This part houses the outlet check valve of a waterjet pump at 4,140 bar and joins it to the outlet tube; 2,000 are needed a year. From its tube end: a standard 3/4-16 UNF port (13.6 mm of thread, 16.3 mm deep, 60 degree cone, 6.6 mm mouth, 3.2 mm bore) whose leaks must escape; a guide pin, 7.9 mm across, with an R4 edge into a 60 degree coned end, 4.8 mm across at 36 mm; a spring, 5.5 mm across and 8 mm long between the pin's head and the shut poppet; a sliding poppet, 7.95 mm across, shutting at 62 mm; and a hard seat whose 70 degree cone starts at 9 mm diameter, 62.4 mm along. It screws into a 1 7/16-12 UN hole with its mouth at 32 mm and floor at 67 mm, and clamps the seat with up to 80 kN when turned by a standard inch spanner at 220 N m, in water. The sealing head that has this hole vents the room round the seat by a weep hole of its own.

At 414 MPa the pocket's bore sees about 760 MPa inside a 33.9 mm thread root, so I take 17-4PH aged to yield at 1,000 MPa. It is turned from bar at both ends, flats milled, then aged, with the valve faces ground after that.

The pocket is 8 mm, giving the poppet 0.05 mm play. Its 60 degree floor centres the pin and is blended with R4 and R6 against fatigue cracks. The nose has a 72 degree taper, 2 degrees wider than the seat's cone, so contact starts at the 9 mm end and the area under pressure stays small.

The 38.1 mm hexagon clears the 36.5 mm thread and ends at 28 mm, 4 mm short of the head, so the clamp reaches the seat. A relief 33 mm across lets the threading tool run out. A 2 mm weep hole leads from the relief behind the port's thread to a flat.

CAD program (build123d, mm):

```python
"""Body."""

from math import radians, sin, tan
from build123d import *

INCH = 25.4
TAN30 = tan(radians(30))
BODY_L = 66
HEX_AF = 1.5 * INCH
HEX_L = 28
LAND_D = 43.2  # round lands on the hexagon's corners
FACE_D = 38  # the 30 degree chamfers start here
RELIEF_D = 33
RELIEF_W = 4.5
RELIEF_R = 1.2
MALE_D = 23 / 16 * INCH  # 1 7/16-12 UN 2A (ASME B1.1), into the sealing head
NOSE_CHAMFER = 1.5
PORT_D = 0.75 * INCH  # 3/4-16 UNF 2B
PORT_MOUTH_D = 19.4  # countersink, and the relief behind the thread
PORT_THREAD_L = 13.6
PORT_DEPTH = 16.3
CONE_D = 6.6  # mouth of the 60 degree tube seat
PASSAGE_D = 3.2  # also through seat and guide pin
WEEP_D = 2  # from the port's relief to the flat on +Y
POCKET_D = 8  # H7, guides the poppet
POCKET_R = 4  # from the wall into the floor
PASSAGE_R = 6  # from the floor into the passage
TAPER_ANGLE = 72  # included; takes the seat's cone, and leads the poppet in
SEAL_D = 9  # the cone bears here first, and beds in over a band that widens with the clamp
SEAT_DEPTH = 4  # of its small face in the nose
SEAT_ANGLE = TAPER_ANGLE - 2
SEAT_R = 1  # from the small face into the cone
POPPET_L = 10
HEAD_L = 8  # of the guide pin
HEAD_END_D = 4.8  # of the cone that centres the guide pin on the pocket's floor
SPRING_L = 8  # with the valve shut
HEX_CHAMFER = (LAND_D - FACE_D) / 2 * TAN30
RAMP_Z = HEX_L + RELIEF_W
MALE_Z = RAMP_Z + (MALE_D - RELIEF_D) / 2 / TAN30
CONE_Z = PORT_DEPTH + (CONE_D - PASSAGE_D) / 2 / TAN30
WEEP_Z = (PORT_THREAD_L + PORT_DEPTH) / 2
SEAT_Z = BODY_L - SEAT_DEPTH
SEAL_RISE = SEAT_R * (1 - sin(radians(SEAT_ANGLE / 2)))
TAPER_SLOPE = tan(radians(TAPER_ANGLE / 2))
TAPER_Z = SEAT_Z + SEAL_RISE - (SEAL_D - POCKET_D) / 2 / TAPER_SLOPE
TAPER_D = POCKET_D + 2 * (BODY_L - TAPER_Z) * TAPER_SLOPE
POPPET_Z = SEAT_Z - POPPET_L
SPRING_Z = POPPET_Z - SPRING_L
PIN_Z = SPRING_Z - HEAD_L
UP = (Align.CENTER, Align.CENTER, Align.MIN)


def floor_rise(d):
    """Height of the pocket's conical floor at diameter d, above the end of the guide pin."""
    return (d - HEAD_END_D) / 2 / TAN30


def section(*points):
    """Half section of a turned shape, from (diameter, z) pairs."""
    return Polygon(*[(d / 2, z) for d, z in points], align=None)


with BuildPart() as body:
    # Turned outside: head, relief, thread and nose
    with BuildSketch(Plane.XZ) as outside:
        section((0, 0), (FACE_D, 0), (LAND_D, HEX_CHAMFER), (LAND_D, HEX_L - HEX_CHAMFER), (FACE_D, HEX_L),
                (RELIEF_D, HEX_L), (RELIEF_D, RAMP_Z), (MALE_D, MALE_Z), (MALE_D, BODY_L - NOSE_CHAMFER),
                (MALE_D - 2 * NOSE_CHAMFER, BODY_L), (0, BODY_L))
        fillet(outside.vertices().sort_by_distance((RELIEF_D / 2, HEX_L))[0], RELIEF_R)
    revolve(axis=Axis.Z)
    # Spanner flats
    with BuildSketch():
        RegularPolygon(HEX_AF / 2, 6, major_radius=False)
    extrude(amount=BODY_L, mode=Mode.INTERSECT)
    # Port with countersink, relief and tube seat
    sink = (PORT_MOUTH_D - PORT_D) / 2
    with BuildSketch(Plane.XZ):
        section((0, 0), (PORT_MOUTH_D, 0), (PORT_D, sink), (PORT_D, PORT_THREAD_L), (PORT_MOUTH_D, PORT_THREAD_L),
                (PORT_MOUTH_D, PORT_DEPTH), (CONE_D, PORT_DEPTH), (PASSAGE_D, CONE_Z), (0, CONE_Z))
    revolve(axis=Axis.Z, mode=Mode.SUBTRACT)
    # Passage, pocket and seat taper
    throat_z, floor_z = PIN_Z + floor_rise(PASSAGE_D), PIN_Z + floor_rise(POCKET_D)
    with BuildSketch(Plane.XZ) as pocket:
        section((0, PORT_DEPTH), (PASSAGE_D, PORT_DEPTH), (PASSAGE_D, throat_z), (POCKET_D, floor_z),
                (POCKET_D, TAPER_Z), (TAPER_D, BODY_L), (0, BODY_L))
        fillet(pocket.vertices().sort_by_distance((PASSAGE_D / 2, throat_z))[0], PASSAGE_R)
        fillet(pocket.vertices().sort_by_distance((POCKET_D / 2, floor_z))[0], POCKET_R)
    revolve(axis=Axis.Z, mode=Mode.SUBTRACT)
    # Weep hole
    with Locations(Location((0, 0, WEEP_Z), (-90, 0, 0))):
        Cylinder(WEEP_D / 2, HEX_AF, align=UP, mode=Mode.SUBTRACT)

result = body.part
```
